A servo closes a robot hand's four fingers by winding a cord. As this closing line winds on, an opening line must pay out from the same part. Distances run rearward from the front face of the front bearing.

- Front bearing: 3 mm bore, 0 to 3 mm. Rear bearing: 8 mm bore, 12.1 to 14.6 mm.
- The servo's shaft has a 25-tooth spline, 4.95 mm over its tips, from 12 to 15 mm.
- The lines are 0.8 mm thick. The opening line leaves at 5.6 mm, the closing line at 9.6 mm.
- The surrounding bore is 8.1 mm up to 7 mm, then 10.6 mm.
- Torque is 0.2 N m continuous and 0.4 N m at peak. The continuous pull must be at least 65 N, over a 36 mm stroke.
- Both lines need a secure end that can be renewed.
- Make 40 a year.

A pull of 65 N from 0.2 N m allows a radius of 3.1 mm at most. I take a 4.6 mm core, which with the line gives 2.7 mm and 74 N. The stroke then takes 2.1 turns. Each groove is 3.4 mm wide and holds four, so some turns always stay on.

Both cores are alike, so one line pays out what the other takes in. Rims of 7.5 and 10 mm run 0.3 mm inside the housing's bore, less than the line's thickness.

Each line enters through a 1.2 mm hole at its groove's rear wall, and its knot lies in a 2.8 mm bore. That leaves a 0.9 mm wall. At peak, 148 N bends the core with 47 N × 8.1 mm = 380 N mm, or 46 MPa. The torque of 400 N mm adds 24 MPa of shear, which makes 62 MPa in all before the hole's notch. Aluminium 6061-T6 has ample reserve; nylon would not.

It is turned from both ends and the spline is spark-eroded with a shaped electrode. A broach needs room for its chips beyond the teeth, and here only 0.5 mm of metal parts the spline's floor from the closing line's groove.

The model, in build123d:

```python
"""Spool. x runs rearward along its axis, and the front face of the front bearing lies at x = -9."""

import math
from build123d import *

SEAT = 0.1  # between a line's hole and its groove's rear wall
BEARING_683, BEARING_MR128 = (3, 4.3, 7, 3), (8, 9.1, 12, 2.5)  # bore, over the inner ring, outside, width
SPLINE_TEETH, SPLINE_D, SPLINE_L, SPLINE_PLAY = 25, (4.5, 4.95), 3, 0.04
SPOOL_X, SPOOL_SEATS, SPOOL_SHOULDERS = (-8.8, 5.8), (-6, 3.1), (4, 8.8)  # its ends; where the bearings stop, and on what diameters
SPOOL_GROOVES, SPOOL_GROOVE_W, SPOOL_RIM, SPOOL_D, LINE_HOLE = (-5.1, -1.1), 3.4, 0.6, (7.5, 10), 1.2  # the opening line's groove, then the closing line's; each takes four turns
SPOOL_BORE, SPOOL_BORE_X = 2.8, -4.6  # each line goes in at its groove's rear wall, and its knot lies in this bore
SPOOL_CORE = 4.6
ADD = Mode.ADD
CUT = Mode.SUBTRACT


def outline(plane, corners):
    """A face through corners (u, v) or (u, v, radius)."""
    face = Face(Wire.make_polygon([c[:2] for c in corners]))
    for u, v, *radius in corners:
        if radius:
            face = face.fillet_2d(radius[0], [min(face.vertices(), key=lambda p: math.hypot(p.X - u, p.Y - v))])
    return plane.location * face


def prism(plane, corners, start, end, mode=ADD):
    """An outline on the plane, extruded along its normal from start to end."""
    extrude(outline(plane.offset(start), corners), amount=abs(end - start), dir=plane.z_dir * math.copysign(1, end - start), mode=mode)


def across(corners, x0, x1, mode=ADD, at=Location()):
    prism(Plane(at * Plane.YZ.location), corners, x0, x1, mode)


def boss(start, end, d, mode=ADD, at=Location(), end_d=None):
    """A cylinder, or with end_d a cone, from one point to another."""
    way = Vector(end) - Vector(start)
    foot = Plane(start, z_dir=way)
    add(at * (Solid.make_cone(d / 2, end_d / 2, way.length, foot) if end_d else Solid.make_cylinder(d / 2, way.length, foot)), mode=mode)


def hole(start, end, d, at=Location(), end_d=None):
    boss(start, end, d, CUT, at, end_d)


def turned(corners, axis=Axis.Z, mode=ADD):
    """Corners (radius, height) revolved about z, or (x, radius) about x."""
    revolve(outline(Plane.XZ, corners), axis, mode=mode)


def polar(radius, angle):
    """y and z at an angle from the top (+z), toward +y."""
    return radius * math.sin(math.radians(angle)), radius * math.cos(math.radians(angle))


TIE_XS = [x + SPOOL_GROOVE_W - LINE_HOLE / 2 - SEAT for x in SPOOL_GROOVES]


def spline(play=0):
    """The corners of the servo's 25-tooth spline."""
    return [polar(SPLINE_D[k % 2] / 2 + play / 2, 180 * k / SPLINE_TEETH) for k in range(2 * SPLINE_TEETH)]


def spool_profile(core):
    """x and radius, from the small bearing's end."""
    (front, rear), (small, big), (opening, closing), (d0, d1), w, c = SPOOL_X, SPOOL_SEATS, SPOOL_GROOVES, SPOOL_D, SPOOL_GROOVE_W, 0.2
    steps = [(front + c, BEARING_683[0]), (small, SPOOL_SHOULDERS[0]), (opening - SPOOL_RIM, d0), (opening, SPOOL_CORE), (opening + w, d1), (closing, core), (closing + w, d1),
             (closing + w + SPOOL_RIM, SPOOL_SHOULDERS[1]), (big, BEARING_MR128[0]), (rear - c, 0)]
    return [(front, BEARING_683[0] / 2 - c), *((x, d / 2) for (x0, d), (x1, _) in zip(steps, steps[1:]) for x in (x0, x1)), (rear, BEARING_MR128[0] / 2 - c)]


core = SPOOL_CORE

front, rear = SPOOL_X
with BuildPart() as part:
    turned([(front, 0), *spool_profile(core), (rear, 0)], Axis.X)
    across(spline(SPLINE_PLAY), rear - SPLINE_L, rear, CUT)
    hole((SPOOL_BORE_X, 0, 0), (rear, 0, 0), SPOOL_BORE)
    for x in TIE_XS:
        hole((x, 0, 0), (x, 0, SPOOL_D[1]), LINE_HOLE)

result = part.part
```
